Behind each of the two contact discs in a vacuum interrupter sits a conductor that leads the current from the stem to the disc. On the way it must make the current raise a magnetic field along the axis, which keeps a 25 kA arc spread out. Heights count from the stem's shoulder.

- Stem: spigot 19.95 mm, 3 mm long; shoulder 28 mm across at one contact and 35 mm at the other.
- Disc: 56 mm, its back at 18 mm, with a centring step of 41.95 mm, 1 mm deep. It has six radial slots, the first at -21 degrees.
- A strut between stem and disc takes the closing blow: 24 mm across from 6 to 17 mm, with a 19.95 mm spigot down to 3 mm. It is of stainless steel and has a 10 mm waist from 8 to 15 mm, so that it carries little of the current.
- Current: 630 A continuous.
- High vacuum, after brazing heat.
- The same piece serves both contacts, face to face; 12,000 a year.

Six slanted slots turn a plain cup into a coil. They lean 60 degrees from the axis, so the fingers between them lead the current some 45 degrees round before it reaches the disc. Turned over, a cup keeps the hand of its slots. That is why one part serves both contacts and their fields add.

The cup is turned from oxygen-free copper, which conducts well and gives off little gas in the vacuum, then slit on a tilted dividing head.

The wall is 7 mm thick and the slots 1.5 mm wide. Across the fingers that leaves 6 x 11.3 x 7 = 475 mm², or 1.3 A/mm² at 630 A. The slots end just above the 6 mm floor, which stays whole and shares the current out to all six fingers.

A 20 mm hole through the floor takes the stem's spigot from below and the strut's from above, 3 mm each. The 42 mm bore centres the disc. Slit like this, the wall is springy, so the strut has to carry the blow.

The model, in build123d:

```python
"""Contact cup."""

from build123d import *

WIDTH = 566
CONTACT_D = 56
COIL_CUP_H, COIL_CUP_WALL, COIL_CUP_FLOOR = 18, 7, 6
COIL_SLOTS, COIL_SLOT_W, COIL_SLOT_TILT = 6, 1.5, 60
COIL_CUP_BORE, COIL_SLOT_Z, COIL_SLOT_L = CONTACT_D - 2 * COIL_CUP_WALL, 13, 24
SPIGOT_D = 20
UP = (Align.CENTER, Align.CENTER, Align.MIN)


def bore(diameter, place=(0, 0, 0), way=(0, 0, 1), depth=None):
    """A hole in the piece at hand: right through, or from place along way."""
    with Locations(Plane(place, z_dir=way)):
        Cylinder(diameter / 2, depth or 2 * WIDTH, align=UP if depth else Align.CENTER, mode=Mode.SUBTRACT)


def plain_contact_cup():
    with BuildPart() as cup:
        Cylinder(CONTACT_D / 2, COIL_CUP_H, align=UP)
        bore(COIL_CUP_BORE, (0, 0, COIL_CUP_FLOOR), depth=COIL_CUP_H)
        bore(SPIGOT_D)
    return cup.part


with BuildPart() as cup:
    add(plain_contact_cup())
    with Locations((0, 0, COIL_SLOT_Z)):
        with PolarLocations(COIL_CUP_BORE / 2, COIL_SLOTS):
            Box(3 * COIL_CUP_WALL, COIL_SLOT_W, COIL_SLOT_L, rotation=(COIL_SLOT_TILT, 0, 0), mode=Mode.SUBTRACT)

result = cup.part
```
